Output half of a reducer's two-part carrier; 3,000 a year. Heights in mm from the output face, angles from crank one. "Groups" means 60, 180 and 300 degrees.
- Driven link: 40 spigot, 5 long; M8 screws at radius 55, ±7.5 and ±22.5 degrees from groups, and radius 43, ±15.
- Forty 8.5 balls roll on it: circle 136, height 14, contact 40 degrees toward the output.
- Seal lip: diameter 133, heights 2–8.
- Three 35 bearing cups, radius 41, backs at 11.25, on 35 × 1.5 circlips; caps 35 × 8 and, centrally, 40 × 7.
- Discs orbit 1.3 between 24 and 48. Openings at groups: radius 29–58, 26 from crank axes, corners 8. Needle cages sweep radius 18.6 round each crank.
- Other half, at 48: M8 screws reaching 15 in, radius 48.7, ±12.2 degrees; 1 : 50 taper pins, 8 × 30, 14 in, radii 39, 39, 38.
- 780 N m.

The cranks bear in both halves, so about half the torque reaches the other half and must come back across the discs to the output: three posts grow from the flange through the disc openings. Forging them in one piece with it avoids a second joint. Each post fills its opening less 2 mm all round: 1.3 for the orbit and 0.7 to spare. A 0.5 mm fillet runs round its foot.

C45 can be induction-hardened locally, so the balls run on a raceway ground in the flange itself, with a groove radius of 0.52 of the ball's diameter. The 133 mm rim beside it is the seal's track. The crank seats go right through at 35 mm, with circlip grooves, and take the caps from below. Their inner mouths have 1.5 mm chamfers that clear the needle cages.

A 70 mm recess, 1 mm deep, makes the link bear on the outer part of the face. The post threads are 18 deep for 15 mm of screw. Taper holes, raceway and seats are finished with the other half screwed on.

The model, in CadQuery:

```python
"""Output flange."""

import math
import cadquery as cq

LEAD_IN = 0.5  # chamfer on bores, seats and rims
STAGE_Z, STAGE_W = 24, 24
STAGE_TOP = STAGE_Z + STAGE_W
BALL_D = 8.5
BALL_CIRCLE = 136
CONTACT_ANGLE = 40
RACE_R = 0.52 * BALL_D
RING_BALL_Z = 10
LOWER_BALL_Z = STAGE_Z - RING_BALL_Z
CARRIER_D = 133
CENTRE_BORE = 38
CRANK_ANGLES = (0, 120, 240)
POST_ANGLES = (60, 180, 300)
POST_INNER_R, POST_OUTER_R, POST_FLANK_R, POST_CORNER_R, POST_FOOT_R = 31, 56, 28, 6, 0.5
SCREW_R, SCREW_SPREAD = 48.7, 12.2
SCREW_D = 8
TAP_DRILL = 6.8
POST_THREAD, POST_DRILL = 18, 22
DOWEL_RADII = (39, 39, 38)  # one stands further in, so that the pair goes together in one position only
DOWEL_D = 8
DOWEL_TAPER = 1 / 50
DOWEL_PRESS = 0.02
DOWEL_IN_POST, DOWEL_SEAT, DOWEL_DRILL, DOWEL_DRILL_D = 14, 16, 18, 7.8
DOWEL_HOLE = DOWEL_D + DOWEL_TAPER * DOWEL_IN_POST - DOWEL_PRESS  # where post and plate meet
SEAT_MOUTH = 1.5  # chamfer of the crank seats toward the discs, which clears the needle cages
RECESS_D, RECESS_DEPTH, BORE_CORNER = 70, 1, 0.4  # the driven link bears outside this recess
PILOT_D, PILOT_DEPTH = 40, 13  # H7, for the driven link's spigot and the cap behind it
OUTPUT_ROWS = ((55, (-22.5, -7.5, 7.5, 22.5)), (43, (-15, 15)))  # M8, radius and angles from each post
OUTPUT_THREAD, OUTPUT_DRILL = 12, 16
DRILL_POINT = 140
CRANK_R = 41
TAPER_OD = 35
TAPER_T = 11.75
WASHER_T = 1
BORE_CLIP_T = 1.5
BORE_GROOVE_D, BORE_GROOVE_W = 37, 1.6
LOWER_CUP_Z = STAGE_Z - WASHER_T - TAPER_T  # the backs of the three cups
LOWER_GROOVE_Z = LOWER_CUP_Z - BORE_CLIP_T


def polar(radius, angle):
    return radius * math.cos(math.radians(angle)), radius * math.sin(math.radians(angle))


CRANK_PLACES = [polar(CRANK_R, angle) for angle in CRANK_ANGLES]
SCREW_PLACES = [polar(SCREW_R, post + side * SCREW_SPREAD) for post in POST_ANGLES for side in (-1, 1)]
DOWEL_PLACES = [polar(radius, post) for radius, post in zip(DOWEL_RADII, POST_ANGLES)]
OUTPUT_PLACES = [polar(radius, post + off) for post in POST_ANGLES for radius, offs in OUTPUT_ROWS for off in offs]


def circles(part, diameter, height):
    """The round edges of that diameter at that height."""
    return part.edges().filter(lambda e: e.geomType() == "CIRCLE" and abs(2 * e.radius() - diameter) < 1e-4
                               and abs(e.Center().z - height) < 1e-4)


def raceway(side, shoulder_d):
    """A raceway's section, heights from the balls' centre toward the open end of the bearing; side 1 outer, -1 inner.
    Gives the groove's centre, its deepest point, the point of contact and where it meets the shoulder."""
    across, along = polar(side, -CONTACT_ANGLE)
    slack = RACE_R - BALL_D / 2
    r, z = BALL_CIRCLE / 2 - slack * across, -slack * along
    shoulder = (shoulder_d / 2, z - side * math.sqrt(RACE_R**2 - (shoulder_d / 2 - r) ** 2))
    return (r, z), (r + side * RACE_R, z), (r + RACE_R * across, z + RACE_R * along), shoulder


def blind_hole(diameter, depth, drill_d, drill_depth, taper=0.0):
    """A tapped or tapered hole down from z = 0, with its chamfer and the drill's point."""
    point = drill_d / 2 / math.tan(math.radians(DRILL_POINT / 2))
    return (
        cq.Workplane("XZ")
        .polyline([(0, 0), (0, -drill_depth - point), (drill_d / 2, -drill_depth), (drill_d / 2, -depth), ((diameter - taper * depth) / 2, -depth),
                   ((diameter - taper * LEAD_IN) / 2, -LEAD_IN), (diameter / 2 + LEAD_IN, 0)])
        .close()
        .revolve(360, (0, 0), (0, 1))
    )


def post_outline():
    """The section of the post at 60 degrees, hollowed round the cranks beside it."""
    # angles from the crank at which its hollow meets the inner and outer radius
    inner, outer = (math.degrees(math.acos((r**2 + CRANK_R**2 - POST_FLANK_R**2) / (2 * r * CRANK_R)))
                    for r in (POST_INNER_R, POST_OUTER_R))
    flank_r, flank = math.hypot(CRANK_R, POST_FLANK_R), math.degrees(math.atan2(POST_FLANK_R, CRANK_R))
    middle, far = POST_ANGLES[0], CRANK_ANGLES[1]
    return (
        cq.Workplane("XY", origin=(0, 0, STAGE_Z))
        .moveTo(*polar(POST_INNER_R, inner))
        .threePointArc(polar(POST_INNER_R, middle), polar(POST_INNER_R, far - inner))
        .threePointArc(polar(flank_r, far - flank), polar(POST_OUTER_R, far - outer))
        .threePointArc(polar(POST_OUTER_R, middle), polar(POST_OUTER_R, outer))
        .threePointArc(polar(flank_r, flank), polar(POST_INNER_R, inner))
        .close()
    )


def at_places(tool, places, z=0):
    """The tool at each of the places, at that height."""
    return cq.Workplane("XY", origin=(0, 0, z)).pushPoints(places).eachpoint(lambda loc: tool.val().moved(loc), True)


_, deepest, contact, shoulder = ((r, LOWER_BALL_Z - z) for r, z in raceway(-1, CARRIER_D))
tapped, tapered = blind_hole(SCREW_D, POST_THREAD, TAP_DRILL, POST_DRILL), blind_hole(DOWEL_HOLE, DOWEL_SEAT, DOWEL_DRILL_D, DOWEL_DRILL, DOWEL_TAPER)
output = blind_hole(SCREW_D, OUTPUT_THREAD, TAP_DRILL, OUTPUT_DRILL).rotate((0, 0, 0), (1, 0, 0), 180)
post = post_outline().extrude(STAGE_W).edges("|Z").fillet(POST_CORNER_R)

flange = (
    cq.Workplane("XZ")
    .polyline([deepest, (deepest[0], STAGE_Z), (CENTRE_BORE / 2, STAGE_Z), (CENTRE_BORE / 2, PILOT_DEPTH),
               (PILOT_D / 2, PILOT_DEPTH), (PILOT_D / 2, RECESS_DEPTH), (RECESS_D / 2, RECESS_DEPTH), (RECESS_D / 2 + RECESS_DEPTH, 0),
               (CARRIER_D / 2, 0), shoulder])
    .threePointArc(contact, deepest)
    .close()
    .revolve(360, (0, 0), (0, 1))
)
flange = circles(flange, CARRIER_D, 0).chamfer(2 * LEAD_IN)  # leads the seal's lip on
flange = circles(flange, PILOT_D, PILOT_DEPTH).fillet(BORE_CORNER)
flange = circles(flange, PILOT_D, RECESS_DEPTH).chamfer(LEAD_IN)
flange = circles(flange, 2 * deepest[0], STAGE_Z).chamfer(LEAD_IN)

for angle in CRANK_ANGLES:
    flange = flange.union(post.rotate((0, 0, 0), (0, 0, 1), angle))
flange = flange.edges().filter(lambda e: abs(e.Center().z - STAGE_Z) < 0.01 and not e.IsClosed()).fillet(POST_FOOT_R)

seat_r, cap_lead = TAPER_OD / 2, RECESS_DEPTH + LEAD_IN
seat = (
    cq.Workplane("XZ")
    .polyline([(0, 0), (seat_r + cap_lead, 0), (seat_r, cap_lead),  # leads the cap in
               (seat_r, LOWER_GROOVE_Z), (BORE_GROOVE_D / 2, LOWER_GROOVE_Z),
               (BORE_GROOVE_D / 2, LOWER_GROOVE_Z + BORE_GROOVE_W), (seat_r, LOWER_GROOVE_Z + BORE_GROOVE_W),
               (seat_r, STAGE_Z - SEAT_MOUTH), (seat_r + SEAT_MOUTH, STAGE_Z), (0, STAGE_Z)])
    .close()
    .revolve(360, (0, 0), (0, 1))
)
flange = (
    flange.cut(at_places(seat, CRANK_PLACES))
    .cut(at_places(tapped, SCREW_PLACES, STAGE_TOP))
    .cut(at_places(tapered, DOWEL_PLACES, STAGE_TOP))
    .cut(at_places(output, OUTPUT_PLACES))
)

result = flange
```
